A small motor winds up a breaker's closing spring through this wheel. The wheel runs loose on the camshaft and drives it by a pawl, which is lifted out when the spring is charged.

- Datum: camshaft axis. The wheel runs on a bought bush, 20 x 23 x 10 mm.
- Motor pinion: module 2, 18 teeth, 20° pressure angle, 10 mm wide, 81 mm away.
- The pawl turns on an 8 mm pin at (30, 27) and its spring hangs on a 4 mm post at (43, 2), both pressed in; x runs from the datum through the driven tooth.
- Axial room 10.5 mm.
- 33 N m at 8.6 rpm; 60 N m if the motor stalls.
- Closed box, -40 to +40 °C, 10,000 charges.
- 2,000 a year.

An 81 mm centre distance with an 18-tooth pinion of module 2 calls for 63 teeth: 126 mm pitch diameter and 130 mm over the tips.

At 33 N m the tooth force is 33 / 0.063 = 524 N. On a 10 mm face that bends the teeth by roughly 60 MPa, and by about 115 MPa when the motor stalls. C45 takes this without hardening.

The blank is a plain disc, laser-cut from 12 mm plate and faced on both sides to 10 mm, as rolled plate can be thicker than its nominal size by more than the 0.5 mm of axial play. Bore and pin holes are reamed before the teeth are hobbed, so the bore can centre the blank. At 8.6 rpm the weight of a solid disc does no harm. The teeth are thinned by 0.15 mm for backlash.

The bore is 23 mm for the bush. The 8 mm and 4 mm holes hold the pawl's pin and the spring's post directly, so no separate carrier is needed.

CAD program (CadQuery, mm):

```python
"""Gear, with its origin on the camshaft axis. Here +x runs through a gear tooth; the brief's x axis lies 58 degrees anticlockwise from it."""

import math
import cadquery as cq


def polar(radius, angle, about=(0, 0)):
    return (about[0] + radius * math.cos(math.radians(angle)), about[1] + radius * math.sin(math.radians(angle)))


def heading(a, b):
    return math.degrees(math.atan2(b[1] - a[1], b[0] - a[0]))


def swung(point, angle, about=(0, 0)):
    """A point of a lever, with the lever turned by angle and its pivot laid on about."""
    return polar(math.hypot(*point), heading((0, 0), point) + angle, about)


MODULE = 2
GEAR_TEETH = 63
GEAR_T = 10
GEAR_BORE = 23
MOTOR_ANGLE = -28
BACKLASH = 0.15
PAWL_PIVOT = (30, 27)
PAWL_POST = (43, 2)
PAWL_PIN = (8, 17)
PAWL_ANGLES = [45, 30, 75]
POST_PIN_D = 4


def teeth(count):
    """A spur gear with 20 degree involute teeth, one of them along +x."""
    pitch = MODULE * count / 2
    base, root, tip = pitch * math.cos(math.radians(20)), pitch - 1.25 * MODULE, pitch + MODULE
    roll = lambda r: math.degrees(math.tan(math.acos(base / r)) - math.acos(base / r))
    half = lambda r: 90 / count - math.degrees(BACKLASH / 2 / pitch) + roll(pitch) - roll(max(r, base))
    foot = max(root, base)
    profile = cq.Workplane("XY").moveTo(*polar(root, -half(root)))
    for k in range(count):
        a = 360 * k / count
        if k > 0:
            profile = profile.lineTo(*polar(root, a - half(root)))
        if root < base:
            profile = profile.lineTo(*polar(base, a - half(base)))
        profile = (
            profile.threePointArc(polar(pitch, a - half(pitch)), polar(tip, a - half(tip)))
            .lineTo(*polar(tip, a + half(tip)))
            .threePointArc(polar(pitch, a + half(pitch)), polar(foot, a + half(foot)))
        )
        if root < base:
            profile = profile.lineTo(*polar(root, a + half(root)))
    return profile.close()


result = (
    teeth(GEAR_TEETH)
    .extrude(GEAR_T)
    .faces(">Z")
    .workplane(origin=(0, 0, GEAR_T))
    .hole(GEAR_BORE)
    .pushPoints([swung(PAWL_PIVOT, PAWL_ANGLES[1] - MOTOR_ANGLE)])
    .hole(PAWL_PIN[0])
    .pushPoints([swung(PAWL_POST, PAWL_ANGLES[1] - MOTOR_ANGLE)])
    .hole(POST_PIN_D)
)
```
